- The rear housing of a drone's camera head. It tilts from 90° down to 30° up, and must shed 4 W from the camera and 2 W from the tilt motor.
- Datum: the tilt axis at the aircraft's middle; x aft, y right, z up.
- The yoke's arms stand at y = -27 and 24. Its rear bar starts at x = 26.5 and reaches 13.5 mm above and below the axis.
- Motor: 23 mm across, entering from the right. Its rotor face lies at y = 13, with M2 threads at z = ±8 and a 6 mm wire bore. The screws are driven from the left.
- Left bearing: on a 3 mm pin on the axis.
- Camera: from y = -23.5 to 7.5, starting at x = -13; 41.6 mm high to x = 6.5 and 34.8 mm to x = 11, centred about 2 mm below the axis. It has M1.6 threads in its left side at x = -9, z = -16 and 14.
- A front cover joins at x = -13.
- Rain. 500 a year.

Six watts in a closed box call for metal walls, so the housing is the heat sink. I mill it from 6061 aluminium; bearing pin and motor seat then also stay in line. Paint protects it.

The outside is 50 mm wide, leaving 0.5 mm to each yoke arm, and 45 mm high. The rear corners are cut back so that they pass the yoke's bar as the head tilts.

Two bays are cut from the front, with a 2 mm bulkhead between them that takes the motor's rotor. Their floors step with the sloping back, so the outer walls stay thin, 1.2 mm on the right, and the head light.

The left cheek is 3 mm thick: it holds the pressed pin and draws heat from the camera, which is screwed against it. The M1.6 heads are sunk 1.6 mm, clear of the yoke. Two 4.4 mm holes in this cheek let a long driver reach the rotor's screws.

Rain enters the motor's bay by the 0.5 mm gap round the motor, so I let that bay get wet and drain it, and seal the camera's. Without a drain, water would stand 10.8 mm deep in the level head before it ran out at the motor's opening. A 3 mm hole goes down through the bay's lower wall at x = -10, y = 17.5. It lies close behind the front cover, because the head also tilts down: at 45° water stays 1.1 mm deep, while a hole at x = 0 would leave 8.1 mm. Straight down, water runs out at the motor's opening, and 1 mm stays on the cover, 0.5 mm below the motor. At 30° up some water stays at the back, 4 mm below the motor.

Open driver holes and an open wire bore would let water through to the camera. In assembly, sealant fills the driver holes once the rotor's screws are tight, fills the bulkhead's bore round the wires, and beds the M1.6 and M2 heads. It also joins the front cover to the rim and to the bulkhead's front edge, or water would pass there from bay to bay; it must leave the drain open. The motor itself still gets wet, so I ask its designer for coated windings and electronics.

The part in CadQuery (millimetres):

```python
"""Head shell. The heat sink of the camera, which is screwed to its left cheek, and of the pitch motor, whose rotor is screwed to its bulkhead."""

import cadquery as cq

WALL = 2.0
SIDES = (-1, 1)  # left, right
M2_PASS = 2.4
GIMBAL_MOTOR_D = 23
GIMBAL_MOTOR_H = 11
GIMBAL_BORE = 6
GIMBAL_SCREW = 8
PITCH_BEARING = (3, 7, 3)
HEAD_Y = (-26.5, 23.5)
HEAD_SPLIT = -13
HEAD_CORNER = 3.5
HEAD_WALL, HEAD_CHEEK, HEAD_ROOMS = 1.2, 3, [(7, -22.8, 19.8), (11.5, -20, 15.8), (15.5, -15.5, 11.3)]  # floor, foot and top of each step of the hollow
HEAD_SCREWS, HEAD_SCREW_HOLES = [(-9, -16), (-9, 14)], [(3.3, 1.6), (1.8, HEAD_CHEEK)]
DRIVER_HOLE = 4.4
DRAIN = (-10, 17.5, 3)  # x, y and diameter; close behind the front cover, so that the motor's bay also empties when the head looks down
PITCH_SEAT = HEAD_Y[1] + 0.5 - GIMBAL_MOTOR_H
HEAD = [(-15, 21), (9, 21, 7), (17, 12, 7), (17, -16, 5), (10, -24, 5), (-15, -24)]  # x and z about the pitch axis


def rounded(y, z, radius, end):
    """A block with rounded corners, from the split of the head to a station."""
    return (
        cq.Workplane("YZ", origin=(HEAD_SPLIT, sum(y) / 2, sum(z) / 2))
        .rect(y[1] - y[0], z[1] - z[0])
        .extrude(end - HEAD_SPLIT)
        .edges("|X")
        .fillet(radius)
    )


def head_skin():
    skin = (
        cq.Workplane("XZ", origin=(0, HEAD_Y[1], 0))
        .polyline([p[:2] for p in HEAD])
        .close()
        .extrude(HEAD_Y[1] - HEAD_Y[0])
    )
    for x, z, *radius in HEAD:  # a point's third number is the radius of its corner
        if radius:
            skin = skin.edges(cq.selectors.NearestToPointSelector((x, sum(HEAD_Y) / 2, z))).fillet(radius[0])
    return skin.intersect(rounded(HEAD_Y, (HEAD[-1][1], HEAD[0][1]), HEAD_CORNER, 30))


shell = head_skin()

# the camera's bay and the pitch motor's
for bay in [(HEAD_Y[0] + HEAD_CHEEK, PITCH_SEAT - WALL), (PITCH_SEAT, HEAD_Y[1] - HEAD_WALL)]:
    for floor, low, high in HEAD_ROOMS:
        shell = shell.cut(rounded(bay, (low, high), 3.3, floor))

# right cheek and bulkhead; sketch coordinates are z and x
shell = (
    shell.copyWorkplane(cq.Workplane("ZX", origin=(0, HEAD_Y[1], 0)))
    .hole(GIMBAL_MOTOR_D + 1, HEAD_Y[1] - PITCH_SEAT)
    .copyWorkplane(cq.Workplane("ZX", origin=(0, PITCH_SEAT, 0)))
    .hole(GIMBAL_BORE, WALL)
    .pushPoints([(s * GIMBAL_SCREW, 0) for s in SIDES])
    .hole(M2_PASS, WALL)
)

# left cheek; sketch coordinates are x and z
(screw_head, head_depth), (screw, screw_depth) = HEAD_SCREW_HOLES
shell = (
    shell.copyWorkplane(cq.Workplane("XZ", origin=(0, HEAD_Y[0], 0)))
    .hole(PITCH_BEARING[0], HEAD_CHEEK)
    .pushPoints([(0, s * GIMBAL_SCREW) for s in SIDES])
    .hole(DRIVER_HOLE, HEAD_CHEEK)  # for the driver; sealant closes them once the rotor's screws are tight
    .pushPoints(HEAD_SCREWS)
    .cboreHole(screw, screw_head, head_depth, screw_depth)
)

drain = cq.Workplane("XY", origin=(*DRAIN[:2], HEAD[-1][1])).circle(DRAIN[2] / 2).extrude(WALL)
shell = shell.cut(drain)  # sealant must leave it open

result = shell
```
